One piece has to tilt a robot's wrist head and carry it on its bearing. Torque: 51 N m continuous, 120 N m peak; oil bath. Datum: tilt axis Z, Z 0 at the gear's pitch plane, + toward the pinion, mm.

The pinion, one start, left-handed, axial pitch 5.45 and pitch radius 9, runs at Z 9, offset 31, and meets the gear between radii 43 and 55. Ratio 40:1. The head's face is at Z −14, with a 59 bore and eight M5 threads on a 70 circle; a 0.5 shim lies between. A crossed-roller bearing, 100 × 116 × 8, must be gripped between the head's face and the gear, with another 0.5 shim. Both shims are picked at assembly; 0.5 is their middle size. A second ring gear, 76 across, turns inside this one at the same level. Its shaft runs in a ball bearing of 42 outside and 9 wide, from Z −15 to −6. For 2,000 robots a year.

Gear, hub and two bearing seats share one axis, so I make them one turned piece of 16MnCr5. The forty arc teeth are milled on its face, the ring is case-hardened, the seats are ground and the teeth are lapped with their pinion. At 120 N m over an effective lever of 34.5 mm they carry 3.5 kN.

From the back, a 59 mm spigot enters the head's bore by 4 mm and centres the ring. Next comes the 100 mm seat for the crossed-roller bearing, ending at a 105 mm shoulder that clamps its inner ring. With two equal shims the shoulder would only touch, so the shim behind the hub is picked a few hundredths thinner than the gap it fills. The rim with the teeth is 110 mm.

Inside, a 42 mm seat holds the ball bearing against a lip of 39.5 mm. The face then opens to 83 and 86 mm, which leaves the inner gear at least 3.5 mm all round. That gear passes over the eight M5 screws, so their heads are countersunk flush.

The part in build123d (millimetres):

```python
"""J5 ring gear."""

import math
from collections import namedtuple
from build123d import *

FRONT, BACK, LEFT, RIGHT, UP, DOWN = (Vector(v) for v in ((1, 0, 0), (-1, 0, 0), (0, 1, 0), (0, -1, 0), (0, 0, 1), (0, 0, -1)))


def spot(at, axis):
    """The plane through a point, with its Z along the axis."""
    axis = Vector(axis).normalized()
    across = LEFT if abs(axis.X) > 0.9 else FRONT
    return Plane(Vector(at), across - axis * across.dot(axis), axis)


def on(axis, level, points):
    """Points on a face that is square to the axis: (y, z) across X, (x, z) across Y, (x, y) across Z."""
    k = [abs(c) for c in axis].index(1)
    return [Vector(*p[:k], level, *p[k:2]) for p in points]


def circle(d, count, phase=0, centre=(0, 0)):
    turns = [math.radians(phase + 360 * k / count) for k in range(count)]
    return [(centre[0] + d / 2 * math.cos(t), centre[1] + d / 2 * math.sin(t)) for t in turns]


def oblong(u0, v0, u1, v1, r=0):
    """An outline is a list of corners (u, v, radius)."""
    return [(u0, v0, r), (u1, v0, r), (u1, v1, r), (u0, v1, r)]


CLEARANCE = {3: 3.4, 4: 4.5, 5: 5.5, 6: 6.6, 8: 9, 10: 11, 12: 13.5, 16: 18}
COUNTERBORE = {4: 7.5, 5: 10, 6: 11, 8: 14, 10: 17.5}
LEAD_IN = 0.5
PILOT_PLAY = 0.02
J6_MODULE = 1.25
J6_PINION = 13
J6_WHEEL = 59
MITRE_SHOULDER = 20.5
Hypoid = namedtuple("Hypoid", "teeth starts pitch offset inner outer tip thread shank bearing convex concave")
J5_GEARS = Hypoid(40, 1, 5.45, 31, 43, 55, 30, 17, 59, 62, (31, 0.01), (39, 0.01))
PINION_PITCH_R = 9
ADDENDUM = 1.3
DEDENDUM = 1.7
FLANK = 30
SHIM = 0.5
Bearing = namedtuple("Bearing", "bore outside wide")
B6905 = Bearing(25, 42, 9)
J5_BEARING = Bearing(100, 116, 8)
CASE_INNER = -67
SHAFT_Y = -90
J5_PITCH_Y = SHAFT_Y + PINION_PITCH_R
J5_RING_BOLTS = circle(70, 8, 22.5)
BEVEL_Y = -J6_MODULE * (J6_PINION + J6_WHEEL) / 2
MITRE_ROOM = 59
RING_BEARING_Y = BEVEL_Y - MITRE_SHOULDER - SHIM
FEATURES = []  # a record of what has been cut into the piece; nothing below reads it


def note(kind, **sizes):
    FEATURES.append({"kind": kind, **sizes})


def corners(outline, inset=0):
    """Each corner of an outline, moved inward, as the start, middle and end of its arc."""
    points = [Vector(p[0], p[1]) for p in outline]
    hand = math.copysign(1, sum(a.cross(b).Z for a, b in zip(points, points[1:] + points[:1])))
    arcs = []
    for k, p in enumerate(points):
        a, b = (p - points[k - 1]).normalized(), (points[(k + 1) % len(points)] - p).normalized()
        turn = math.atan2(a.cross(b).Z, a.dot(b)) * hand
        inward = UP.cross(a + b).normalized() * hand
        p += inward * (inset / math.cos(turn / 2))
        r = max(outline[k][2] - math.copysign(1, turn) * inset, 1) if outline[k][2] else 0
        reach, sag = r * abs(math.tan(turn / 2)), math.copysign(r / math.cos(turn / 2) - r, turn)
        arcs.append([tuple(q)[:2] for q in (p - a * reach, p + inward * sag, p + b * reach)])
    return arcs


def sketch(axis, level, outline, inset=0):
    arcs = [on(axis, level, arc) for arc in corners(outline, inset)]
    edges = []
    for arc, following in zip(arcs, arcs[1:] + arcs[:1]):
        if (arc[0] - arc[2]).length > 1e-6:
            edges.append(Edge.make_three_point_arc(*arc))
        if (arc[2] - following[0]).length > 1e-6:
            edges.append(Edge.make_line(arc[2], following[0]))
    return Face(Wire(edges))


def spun(at, axis, profile):
    """A body of revolution from corners (radius, height) or (radius, height, corner radius)."""
    return spot(at, axis) * Solid.revolve(sketch(LEFT, 0, [(*p, 0)[:3] for p in profile]), 360, Axis.Z)


def sink(points, axis, profile):
    """Cuts a round form into a face at each point. The axis points out of the face."""
    add([spun(p, axis, profile) for p in points], mode=Mode.SUBTRACT)


def drill(points, axis, d, depth):
    note("drill", points=points, axis=axis, d=d, depth=depth)
    sink(points, axis, [(0, 1), (d / 2, 1), (d / 2, -depth), (0, -depth - d / 2 * math.tan(math.radians(20)))])


def bore(points, axis, d, depth, above=0):
    """A flat-bottomed recess; above: what is cleared over the face too."""
    note("bore", points=points, axis=axis, d=d, depth=depth, above=above, fit=False)
    sink(points, axis, oblong(0, -depth, d / 2, above))


def screw_holes(points, axis, m, depth, counterbore=0, countersunk=False):
    drill(points, axis, CLEARANCE[m], depth + 0.5)
    if counterbore:
        bore(points, axis, COUNTERBORE[m], counterbore)
    if countersunk:
        note("countersink", points=points, axis=axis, d=2.24 * m)
        sink(points, axis, [(0, 0), (1.12 * m, 0), (0, -1.12 * m)])


def stepped(start, steps, side):
    """The line (radius, z) of steps (diameter, to z[, chamfer at its end]), outside (1) or inside (-1), with every edge broken."""
    line = []
    for k, (d, end, *large) in enumerate(steps):
        before, after = (side * (d - steps[j][0]) / 2 if 0 <= j < len(steps) else math.inf for j in (k - 1, k + 1))
        a, b = min(LEAD_IN, before, (end - start) / 3), large[0] if large else min(LEAD_IN, after, (end - start) / 3)
        line += [(d / 2 - side * a, start), (d / 2, start + a)] if a > 0 else [(d / 2, start)]
        line += [(d / 2, end - b), (d / 2 - side * b, end)] if b > 0 else [(d / 2, end)]
        start = end
    return [p for p, q in zip(line, [(-1, 0), *line]) if math.dist(p, q) > 1e-6]


def turned(start, outside, inside=()):
    """A turned body on Z."""
    note("turned", start=start, outside=outside, inside=inside)
    hole = stepped(start, inside, -1) if inside else [(0, start), (0, outside[-1][1])]
    revolve(sketch(LEFT, 0, [(*p, 0) for p in stepped(start, outside, 1) + hole[::-1]]), Axis.Z)


def mesh_point(gears):
    """How far before the ring's axis the pinion meets the middle of the teeth."""
    return math.sqrt(((gears.inner + gears.outer) / 2) ** 2 - gears.offset ** 2)


def lead_angle(gears):
    return math.atan(gears.pitch * gears.starts / (math.tau * PINION_PITCH_R))


def ring_teeth(gears):
    """Arc teeth on a ring whose pitch plane is z = 0. Its pinion comes in along +X, at y = offset. Each flank is a cone that touches the involute halfway along."""
    base, middle, hand = gears.pitch * math.cos(lead_angle(gears)) * gears.teeth / math.tau, (gears.inner + gears.outer) / 2, math.copysign(1, gears.offset)
    flanks, lean = [], DEDENDUM * math.tan(math.radians(FLANK))
    for side, (radius, ease) in ((1, gears.convex), (-1, gears.concave)):
        angle = math.degrees(math.atan2(gears.offset, -mesh_point(gears))) - hand * side * 90 / gears.teeth
        outward = FRONT.rotate(Axis.Z, angle + hand * math.degrees(math.asin(base / middle)))
        flanks.append({"centre": FRONT.rotate(Axis.Z, angle) * middle - outward * radius, "side": side, "root": radius + side * (lean - ease), "top": radius - side * (lean + ease),
                       "ways": [outward.rotate(Axis.Z, hand * math.degrees(run / radius)) for run in (11, -15)]})
    note("ring teeth", axis=UP, count=gears.teeth, flanks=flanks, wide=math.pi * base / gears.teeth - 2 * lean)
    convex, concave = flanks
    back, (a, b) = concave["root"] - 7, concave["ways"]
    section = sketch(LEFT, 0, [(back, -DEDENDUM, 0), (concave["root"], -DEDENDUM, 0), (concave["top"], DEDENDUM, 0), (back, DEDENDUM, 0)])
    gap = Plane(concave["centre"], b if hand > 0 else a, UP) * Solid.revolve(section, a.get_angle(b), Axis.Z)
    gap -= spun(convex["centre"], UP, [(0, -2 * DEDENDUM), (convex["root"] + lean, -2 * DEDENDUM), (convex["top"] - lean, 2 * DEDENDUM), (0, 2 * DEDENDUM)])
    add([Rot(0, 0, 360 * k / gears.teeth) * gap for k in range(gears.teeth)], mode=Mode.SUBTRACT)


back = J5_PITCH_Y - CASE_INNER
with BuildPart() as ring:
    turned(back - 4, [(MITRE_ROOM - PILOT_PLAY, back + SHIM), (J5_BEARING.bore, back + J5_BEARING.wide + SHIM), (105, back + 9.5), (2 * J5_GEARS.outer, ADDENDUM)],
           [(39.5, J5_PITCH_Y - RING_BEARING_Y), (B6905.outside, back + J5_BEARING.wide), (83, -2.5), (2 * J5_GEARS.inner, ADDENDUM)])
    screw_holes(on(UP, back + J5_BEARING.wide, J5_RING_BOLTS), UP, 5, J5_BEARING.wide, countersunk=True)
    ring_teeth(J5_GEARS)

result = ring.part
```
